- Seals a flange socket against coolant spray, IP65, on a servo motor. There are two identical places.
- Datum: centre of the socket.
- Socket: metal flange 40 square; round back 27 across passing through this part; four M3 screws 32 x 32.
- Seat: a flat machined face round a well 35 square, with a boss 7 across at each screw. The threads are blind.
- Clamping: 0.6 N m on each screw.
- Oil and coolant outside; warm metal.
- 6,000 a year.

Nitrile rubber stands oil and coolant, and a flat seal in these numbers is cut from sheet with a steel-rule die.

The sheet is 1 mm thick. The screws squeeze it to about 0.85, enough to fill a machined face without pushing rubber out at the sides. The outline is the flange's 40 square, and the 27.5 hole just passes the socket's back.

The narrow places decide the rest. Beside the well the seat is only about 2.5 mm wide, so the rubber covers all of it. At the screws the seal runs over the inner side of each boss. The screw holes, 3.4 wide, are slots open to the corners. A closed hole would leave a 2.3 mm bridge outside the screw that seals nothing, because the threads are blind and may get wet.

The model, in FreeCAD:

```python
"""Socket gasket."""

import math
import FreeCAD as App
import Part
from FreeCAD import Vector

GASKET_T = 1
CLEAR = {3: 3.4, 4: 4.5, 8: 9}
SOCKET_W = 40
SOCKET_HOLES = 32
BACK_D = 27

plate = Part.makeBox(SOCKET_W, SOCKET_W, GASKET_T, Vector(-SOCKET_W / 2, -SOCKET_W / 2, 0))
opening = Part.makeCylinder(BACK_D / 2 + 0.25, GASKET_T)

# open toward the corners, round each screw
r = CLEAR[3] / 2
x0 = SOCKET_HOLES / math.sqrt(2)
x1 = x0 + (SOCKET_W - SOCKET_HOLES) * math.sqrt(2)
profile = Part.Wire([
    Part.Arc(Vector(x0, r, 0), Vector(x0 - r, 0, 0), Vector(x0, -r, 0)).toShape(),
    Part.LineSegment(Vector(x0, -r, 0), Vector(x1, -r, 0)).toShape(),
    Part.LineSegment(Vector(x1, -r, 0), Vector(x1, r, 0)).toShape(),
    Part.LineSegment(Vector(x1, r, 0), Vector(x0, r, 0)).toShape(),
])
slot = Part.Face(profile).extrude(Vector(0, 0, GASKET_T))
slots = [slot.rotated(Vector(0, 0, 0), Vector(0, 0, 1), 45 + 90 * i) for i in range(4)]

gasket = plate.cut([opening] + slots)

result = gasket
Part.show(result)
```
